In a robot's roll joint a ring gear is bolted against the inner ring of a large bearing. How far the gear stands from that ring decides the play between its teeth and a pinion. Castings and gears vary, so each arm needs its own distance, about 0.5 mm. This part provides it.

- Centring spigot on the gear: 80 mm.
- Flat seat on the gear: 114 mm across. The bearing ring reaches to 120 mm.
- Ten M5 screws on a 97 mm circle pass through, each clamping with about 10 kN.
- The joint passes 170 N m at peak, in both directions, and by friction alone.
- It sits in grease.
- The fitter must be able to change the distance with the gear off. 1,500 arms are built a year.

One flat ring in several thicknesses is the simplest adjuster: the fitter measures the backlash and takes the ring that corrects it. The nominal thickness is 0.5 mm.

It covers nearly the whole seat, from 80.4 to 113 mm, so that the gear is backed evenly and can't tilt. The 0.4 mm of play lets it drop over the spigot without locating anything. Ten 5.5 mm holes clear the screws and leave over 5 mm of metal on either side.

Friction carries the torque with ease: 10 × 10 kN × 0.1 × 48.5 mm = 485 N m against 170.

Since it is only squeezed, mild steel will do, and the grease protects it without plating. A laser cuts any thickness from the same drawing, where a punch would need a tool.

CAD program (build123d, mm):

```python
"""J4 shim. z runs along the joint's axis: the bearing ring's face is at z = 163, and the gear lies below the shim."""

import math
from collections import namedtuple
from functools import cache
from build123d import *

PLANES = {"X": Plane.YZ, "Y": Plane.XZ, "Z": Plane.XY}
PITCH = {3: 0.5, 4: 0.7, 5: 0.8, 6: 1.0, 8: 1.25, 10: 1.5, 12: 1.75, 16: 1.5}
CLEARANCE = {3: 3.4, 4: 4.5, 5: 5.5, 6: 6.6, 8: 9, 10: 11, 12: 13.5, 16: 18}
HEAD = {3: 5.5, 4: 7, 5: 8.5, 6: 10, 8: 13, 10: 16, 12: 18, 16: 24}  # ISO 4762
DRILL_POINT = 140
CUT = Mode.SUBTRACT
Screws = namedtuple("Screws", "size length side head joint points through", defaults=(None,))
Flat = namedtuple("Flat", "outline axis start end openings threads drilled", defaults=((), ()))


def point(axis, level, u=0, v=0):
    return Vector({"X": (level, u, v), "Y": (u, level, v), "Z": (u, v, level)}[axis[-1]])


def sign(side):
    return -1 if side[0] == "-" else 1


def facing(side, level=0, u=0, v=0):
    """A place whose z points to that side, and whose x lies along u."""
    return Plane(point(side, level, u, v), point(side, 0, 1, 0), point(side, sign(side))).location


def disc(d, centre=(0, 0)):
    return [(*centre, d / 2)]


def box(u0, u1, v0, v1, r):
    return [(u1 - r, v0 + r, r), (u1 - r, v1 - r, r), (u0 + r, v1 - r, r), (u0 + r, v0 + r, r)]


def around(centre, half_u, half_v, r):
    return box(centre[0] - half_u, centre[0] + half_u, centre[1] - half_v, centre[1] + half_v, r)


def grown(outline, by):
    return [(u, v, r + by) for u, v, r in outline]


def polar(r, degrees, centre=(0, 0)):
    return centre[0] + r * math.cos(math.radians(degrees)), centre[1] + r * math.sin(math.radians(degrees))


def bolt_circle(d, count, start=0, centre=(0, 0)):
    return [polar(d / 2, start + 360 * k / count, centre) for k in range(count)]


def arcs(outline):
    """Each circle of an outline with the angles at which the band meets and leaves it."""
    leave = [math.degrees(math.atan2(b[1] - a[1], b[0] - a[0]) - math.acos((a[2] - b[2]) / math.dist(a[:2], b[:2])))
             for a, b in zip(outline, outline[1:] + outline[:1])]
    return [(c[:2], c[2], leave[k - 1], leave[k - 1] + (leave[k] - leave[k - 1]) % math.copysign(360, c[2])) for k, c in enumerate(outline)]


def laid(face, axis, level):
    return Pos(point(axis, level)) * PLANES[axis[-1]].location * face


def band(outline, axis="Z", level=0):
    """The sketch of an outline."""
    if len(outline) == 1:
        return laid(Pos(*outline[0][:2]) * Face(Wire.make_circle(outline[0][2])), axis, level)
    turns = [[polar(r, angle, c) for angle in (a, (a + b) / 2, b)] for c, r, a, b in arcs(outline)]
    edges = [e for k, turn in enumerate(turns) for e in (Edge.make_line(turns[k - 1][2], turn[0]), Edge.make_three_point_arc(*turn))]
    return laid(Face(Wire(edges)), axis, level)


def corners(points, axis="Z", level=0):
    """The sketch of a polygon; a third number rounds that corner."""
    face = Face(Wire.make_polygon([p[:2] for p in points]))
    for u, v, r in (p for p in points if len(p) == 3):
        face = face.fillet_2d(r, [face.vertices().sort_by_distance((u, v, 0))[0]])
    return laid(face, axis, level)


def pad(outline, axis, start, end, mode=Mode.ADD, sketch=band):
    return extrude(sketch(outline, axis, start), abs(end - start), dir=point(axis, end - start).normalized(), mode=mode)


def machine(*cuts):
    """Takes seats and holes out of the piece."""
    add([tool for tools in cuts for tool in tools], mode=CUT)


def holes(side, level, points, profile):
    """A hole of (diameter, depth) steps at each point."""
    half = corners([(0, -profile[0][1]), *[(d / 2, -depth) for d, depth in profile if d], (0, -profile[-1][1])], "Y")
    hole = revolve(half, Axis.Z, mode=Mode.PRIVATE)
    return [facing(side, level, *p) * hole for p in points]


def drill_end(d, depth, angle=DRILL_POINT):
    return [(d, depth), (0, depth + d / 2 / math.tan(math.radians(angle / 2)))]


def tap_depths(screws):
    """How deep the thread and the drill's full diameter go."""
    pitch = PITCH[screws.size]
    if screws.through is not None:
        return (abs(screws.joint - screws.through),) * 2
    thread = math.ceil(screws.length - abs(screws.head - screws.joint) + 1.5 * pitch)
    return thread, thread + 2 * pitch


def tapped(*sets):
    for s in sets:
        thread, depth = tap_depths(s)
        core = s.size - PITCH[s.size]
        blind = [(core, thread), *drill_end(core, depth)] if s.through is None else []
        yield from holes(s.side, s.joint, s.points, [(s.size, 0), (s.size, thread), *blind])


def drilled(*sets, sunk=0, wider=1.5):
    """Clearance holes, with counterbores that start `sunk` above the heads' seats."""
    for s in sets:
        bore = [(HEAD[s.size] + wider, -sunk), (HEAD[s.size] + wider, 0)] if sunk else []
        yield from holes(s.side, s.head, s.points, [*bore, (CLEARANCE[s.size], 0), (CLEARANCE[s.size], abs(s.head - s.joint))])


def passes(*sets):
    """The clearance holes of screws, as outlines."""
    return [disc(CLEARANCE[s.size], p) for s in sets for p in s.points]


SHOULDER = (75, 650)  # J2, ahead of J1 and above the floor
FOREARM = 865
WRIST = (FOREARM, 0)
WALL = 7
PLATE, GASKET, SQUEEZED = 3, 1, 0.8  # flat covers, and their gaskets free and fitted
FOAM, FOAM_STOP = 1.5, (5.3, 10, 1)  # the thin covers have gaskets of closed-cell foam, and are drawn down onto washers that lie in them
COVERED = PLATE + FOAM_STOP[2]
SHIM = 0.5
SLIP = 0.04
PRESS = 0.04
BONDED = 1
SHANK = 14
PINION_SEAT = 12
BEARINGS = {"6810": (50, 65, 7), "K17008": (170, 186, 8), "K14008": (140, 156, 8), "7201 DB": (PINION_SEAT, 32, 20), "7301 DB": (PINION_SEAT, 37, 24), "32907": (35, 55, 14),
            "NK14/20": (SHANK + SLIP, 22, 20), "HK1412": (SHANK + SLIP, 20 + PRESS, 12), "HK2016": (20 + SLIP, 26 + PRESS, 16), "AXK2035": (20.1, 35, 3)}
RUNG = 10


def tie_slots(u, v, width):
    """In a plate, the tie goes through two slots and round the bridge between them."""
    return [around((u + way * (RUNG + width) / 2, v), width / 2, 5, 1.5) for way in (1, -1)]


COLUMN = [(x, y, 16) for x, y in ((127, -110), (127, 110), (110, 127), (-110, 127), (-127, 110), (-127, -110), (-110, -127), (110, -127))]
BASE_BACK = -225
PANEL_THICK = 5
PANEL = box(-86, 86, 20, 244, 22)
UNDERSIDE = 10
BOTTOM_HOLE = grown([*COLUMN[:5], (-150, 60, 16), (-150, -60, 16), *COLUMN[5:]], -WALL - 0.5)
BOTTOM_SCREWS = Screws(5, 12, "-Z", UNDERSIDE - COVERED, UNDERSIDE, [(x, way * y) for x, y in ((144, 100), (100, 144), (-100, 144), (-167, 55)) for way in (1, -1)])
PANEL_SCREWS = Screws(5, 12, "-X", BASE_BACK - SQUEEZED - PANEL_THICK, BASE_BACK, [(y, z) for y in (-78, 78) for z in (46, 132, 218)] + [(0, 28), (0, 236)])
SHOULDER_COVER, COVER_SEAT, COVER_RIM = [(145, 575, 44), (*SHOULDER, 122), (-22, 585, 66), (62, 550, 44)], 219, 21
COVER_SPOTS = [*(polar(111, a, SHOULDER) for a in (9, 58, 108, 156)), (-68, 615), (-30, 531), (62, 517), (178, 577)]
SLEEVE_SEAT = 12
SLEEVE_TOP = 17
J2_SLEEVE = BEARINGS["K17008"][0]
SLEEVE_CIRCLE = 13
HATCH = 196
HATCH_SEAT = 450


def sleeve_screws(d, end=0, centre=(0, 0), through=None):
    return Screws(4, 12, "+Y", end + SLEEVE_TOP, end + SLEEVE_SEAT, bolt_circle(d + SLEEVE_CIRCLE, 6, 0, centre), through)


SHOULDER_SCREWS = {way: Screws(5, 16, side, way * (COVER_SEAT + 8), way * COVER_SEAT, COVER_SPOTS) for way, side in ((1, "+Y"), (-1, "-Y"))}
HATCH_SCREWS = Screws(5, 12, "+Z", HATCH_SEAT + COVERED, HATCH_SEAT, bolt_circle(180, 6, 30))
ELBOW_COVER_D = 192
HAND_COVER_D = 108
REDUCER_COVER_D = 160  # over J3's bolts in the right cheek
ARM_DOOR = box(-30, 90, 170, 320, 30)
ARM_BACK = -133
DOOR_SCREWS = Screws(5, 12, "-X", ARM_BACK - COVERED, ARM_BACK, [(y, z) for y in (-22, 82) for z in (210, 280)] + [(30, 178), (30, 312)])
BARREL_BACK = -70
J4_BEARING = (163, 185)
REAR_COVER = [(66, 134, 22), (28, 150, 57), (-28, 150, 57), (-66, 134, 22)]
REAR_SCREWS = Screws(5, 16, "-X", BARREL_BACK - 8, BARREL_BACK, [(76, 124), (52, 193), (-52, 193), (-76, 124), (0, 119.5)])
FOREARM_ROOT = 198
FOREARM_HALF = 56
FOREARM_SIDE = 71
FOREARM_RIM = 11
PRONG_ROOT = 745
FOREARM_OUTLINE = [(*WRIST, FOREARM_HALF), (340, FOREARM_HALF + 300, -300), (240, 28, 34), (240, -28, 34), (340, -FOREARM_HALF - 300, -300)]
FOREARM_WINDOW = [(*WRIST, FOREARM_HALF - FOREARM_RIM), *box(370, 400, FOREARM_RIM - FOREARM_HALF, FOREARM_HALF - FOREARM_RIM, 12)[2:]]
ROOT_WINDOW = box(228, 330, -43, 43, 14)
GEAR_CHAMBER = 92  # in the forearm, round another, smaller ring gear
GEAR_WALL = (790, 806)
WINDOW_HALF = FOREARM_HALF - FOREARM_RIM
MOTOR_WINDOW = box(370, PRONG_ROOT - 8, -WINDOW_HALF, WINDOW_HALF, 8)
GEAR_WINDOW = [FOREARM_WINDOW[0], *box(GEAR_WALL[1], FOREARM, -WINDOW_HALF, WINDOW_HALF, 6)[2:]]
RIM_ROW = FOREARM_HALF - FOREARM_RIM / 2
NOSE_COVER_SCREWS = Screws(4, 12, "+Y", FOREARM_SIDE + 4, FOREARM_SIDE, [p for way in (1, -1) for p in (polar(RIM_ROW, way * 35, WRIST), *((x, way * RIM_ROW) for x in (826, 787, 713)))])
HEEL_COVER_SCREWS = Screws(4, 20, "+Y", FOREARM_SIDE + 12, FOREARM_SIDE, [p for way in (1, -1) for p in (*((x, way * RIM_ROW) for x in (640, 502, 486, 359)), (296, way * 52), (216, way * 42))])
BULKHEAD = 16  # the tool socket and the air couplings are M16 x 1.5
WELL_AT = (428, 15)
WELL_BOTTOM = 46.5
HOOD_PAD = 74.5
WELL = around(WELL_AT, 38, 21, 7)
COUPLING_BOX = around(WELL_AT, 47, 26, 8)
WELL_SCREWS = Screws(4, 35, "-Y", WELL_BOTTOM, HOOD_PAD, [corner[:2] for corner in around(WELL_AT, 42.5, 13, 0)])
SOCKETS = {"Signal socket": ((46, 189), 48, 70), "Power socket": ((46, 91.5), 82, 103)}
BATTERY_AT = (-30, 176)
AIR_INLET = (12, 55)
EARTH_STUD = (15, 138)
BOARD_AT = (-30, 91)
BOARD_HOLES = [(u, v) for u in (-26, 26) for v in (-38, 38)]
PANEL_IN, PANEL_OUT = BASE_BACK - SQUEEZED, PANEL_SCREWS.head
SOCKET_HOLES = {name: Screws(4, 10, "+Z", 5, 0, [(u, v) for u in (-16, 16) for v in (-span / 2, span / 2)]) for name, (_, _, span) in SOCKETS.items()}
BATTERY_HOLES = Screws(5, 12, "+Z", 7, 0, [(u, v) for u in (-24, 24) for v in (-36, 36)])


def on_panel(screws, place):
    return screws._replace(side="-X", head=PANEL_OUT - screws.head, joint=PANEL_OUT, points=[(place[0] + u, place[1] + v) for u, v in screws.points], through=PANEL_IN)


SOCKET_SCREWS, BATTERY_SCREWS = [on_panel(SOCKET_HOLES[name], SOCKETS[name][0]) for name in SOCKETS], on_panel(BATTERY_HOLES, BATTERY_AT)
STANDOFFS, EARTH_SCREW = on_panel(Screws(3, 10, "+Z", BONDED, 0, BOARD_HOLES), BOARD_AT)._replace(joint=PANEL_IN), on_panel(Screws(4, 12, "+Z", BONDED, 0, [(0, 0)]), EARTH_STUD)
ELBOW_PORT, CLINCH_HOLE = Screws(6, 8, "+Z", COVERED, COVERED, [(0, -71)]), 8.7  # for the leak test; its thread is a clinch nut's
TIE_AHEAD, TIE_REACH, BRACKET_SPOTS = 12, 100, sleeve_screws(J2_SLEEVE).points[4:]  # from the joint's axis to the tie on its bracket
J4_GEAR_SCREWS = Screws(5, 35, "-X", J4_BEARING[0] - 4, J4_BEARING[1], bolt_circle(97, 10), FOREARM_ROOT)


def lid(outline, screws, openings=(), threads=(), thick=PLATE):
    """A flat cover under its screws."""
    return Flat(outline, screws.side[1], screws.head - sign(screws.side) * thick, screws.head, [*passes(screws), *openings], threads)


def foam_gasket(outline, land, screws):
    """Its cover squeezes it by a third, down to the washers."""
    return Flat(outline, screws.side[1], screws.joint, screws.joint + sign(screws.side) * FOAM, [*(disc(FOAM_STOP[1], p) for p in screws.points), grown(outline, -land)])


def gasket(outline, land, *screws, openings=None):
    """A gasket on the face that the screws go into; the cover squeezes it by a fifth."""
    first = screws[0]
    return Flat(outline, first.side[1], first.joint, first.joint + sign(first.side) * GASKET, [*passes(*screws), *(openings or [grown(outline, -land)])])


def round_screws(d):
    return Screws(5, 12, "+Z", COVERED, 0, bolt_circle(d - 16, 4, 45))


FLATS = {
    "Bottom plate": lid(grown(BOTTOM_HOLE, 16), BOTTOM_SCREWS),
    "Connector panel": lid(PANEL, PANEL_SCREWS, [*(around(spot, 17.5, cut / 2, 3) for spot, cut, _ in SOCKETS.values()), around(BATTERY_AT, 30, 30, 14), disc(BULKHEAD + 0.3, AIR_INLET)],
                           [*SOCKET_SCREWS, BATTERY_SCREWS, EARTH_SCREW], PANEL_THICK)._replace(drilled=[STANDOFFS]),
    "Turret hatch": lid(disc(HATCH), HATCH_SCREWS),
    "Arm door": lid(ARM_DOOR, DOOR_SCREWS),
    "Elbow cover": lid(disc(ELBOW_COVER_D), round_screws(ELBOW_COVER_D), [disc(CLINCH_HOLE, ELBOW_PORT.points[0])]),
    "Reducer cover": lid(disc(REDUCER_COVER_D), round_screws(REDUCER_COVER_D)),
    "Hand hole cover": lid(disc(HAND_COVER_D), round_screws(HAND_COVER_D)),
    "J4 shim": Flat(disc(113), "Z", J4_BEARING[0] - SHIM, J4_BEARING[0], [disc(80.4), *passes(J4_GEAR_SCREWS)]),
    "Tie bracket": Flat([*((TIE_AHEAD + u, -TIE_REACH - 6, 5) for u in (-9, 9)), (TIE_AHEAD + 22, -98, -8), (*BRACKET_SPOTS[1], 7), (*BRACKET_SPOTS[0], 7), (TIE_AHEAD - 22, -98, -8)],
                        "Y", 0, PLATE, [*(disc(CLEARANCE[4], spot) for spot in BRACKET_SPOTS), *tie_slots(TIE_AHEAD, -TIE_REACH, 4)]),
    "Bottom gasket": foam_gasket(grown(BOTTOM_HOLE, 16), 16, BOTTOM_SCREWS),
    "Panel gasket": gasket(PANEL, 16, PANEL_SCREWS),
    "Hatch gasket": foam_gasket(disc(HATCH), 17, HATCH_SCREWS),
    "Door gasket": foam_gasket(ARM_DOOR, 16, DOOR_SCREWS),
    "Shoulder gasket": gasket(SHOULDER_COVER, COVER_RIM, SHOULDER_SCREWS[1]),
    "Elbow gasket": foam_gasket(disc(ELBOW_COVER_D), 16, round_screws(ELBOW_COVER_D)),
    "Reducer gasket": foam_gasket(disc(REDUCER_COVER_D), 16, round_screws(REDUCER_COVER_D)),
    "Hand hole gasket": foam_gasket(disc(HAND_COVER_D), 16, round_screws(HAND_COVER_D)),
    "Rear gasket": gasket(REAR_COVER, 15, REAR_SCREWS),
    "Forearm gasket": gasket(FOREARM_OUTLINE, 0, NOSE_COVER_SCREWS, HEEL_COVER_SCREWS,
                             openings=[[(*WRIST, GEAR_CHAMBER / 2), *GEAR_WINDOW[1:]], [*box(700, GEAR_WALL[0], -WINDOW_HALF, WINDOW_HALF, 8)[:2], *MOTOR_WINDOW[2:]], ROOT_WINDOW]),
    "Well gasket": gasket(COUPLING_BOX, 0, WELL_SCREWS, openings=[WELL]),
}


@cache
def flat(name):
    piece = FLATS[name]
    with BuildPart() as plate:
        pad(piece.outline, piece.axis, piece.start, piece.end)
        if piece.openings:
            machine([pad(opening, piece.axis, piece.start, piece.end, Mode.PRIVATE) for opening in piece.openings], tapped(*piece.threads), drilled(*piece.drilled))
    return plate.part


result = flat('J4 shim')
```
